- Links the knob of a coffee press to its filter and slides through the lid.
- Datum: lower end of the filter hub's thread, z = 0.
- Tapped neighbours, all M5 x 0.8: hub from 0 to 6.3 mm, lock nut from 8.1 to 18.1 mm, knob insert from 168.3 to 176.3 mm.
- The lock nut must run on freely to its place. Nothing may stand out below the hub.
- Guide in the lid: smallest bore 5.35 mm, travel 122 mm.
- Push: 40 N, possibly on the knob's edge, 17.8 mm off axis.
- In coffee at up to 100 °C, and washed daily.
- One per press, 100,000 presses a year.

Stock 5 mm stainless 304 wire fits both the threads and the guide, with 0.35 mm of play, so the rod needs no turning. It is straightened, cut, chamfered 0.5 mm, threaded and polished.

The hard case is a push on the knob's edge: 40 x 17.8 = 712 Nmm. Just below the knob the thread core is 4.0 mm, with a section modulus of 6.4 mm³, so the stress is 112 MPa in bending, or about 115 MPa with the direct push. Type 304 yields at about 205 MPa. An M4 end would reach about 234 MPa.

The length is 176 mm. The lower end is flush with the hub, and the upper one stays 0.3 mm inside the insert, so it never bottoms. The lower thread is 20 mm long, 1.9 mm more than the nut needs. The upper one is 10 mm, for an 8 mm insert.

The model, in CadQuery:

```python
"""Rod."""

import cadquery as cq

ROD_D, ROD_L = 5, 176
ROD_CHAMFER = 0.5

result = (
    cq.Workplane("XY")
    .circle(ROD_D / 2)
    .extrude(ROD_L)
    .edges("%CIRCLE")
    .chamfer(ROD_CHAMFER)
)
```
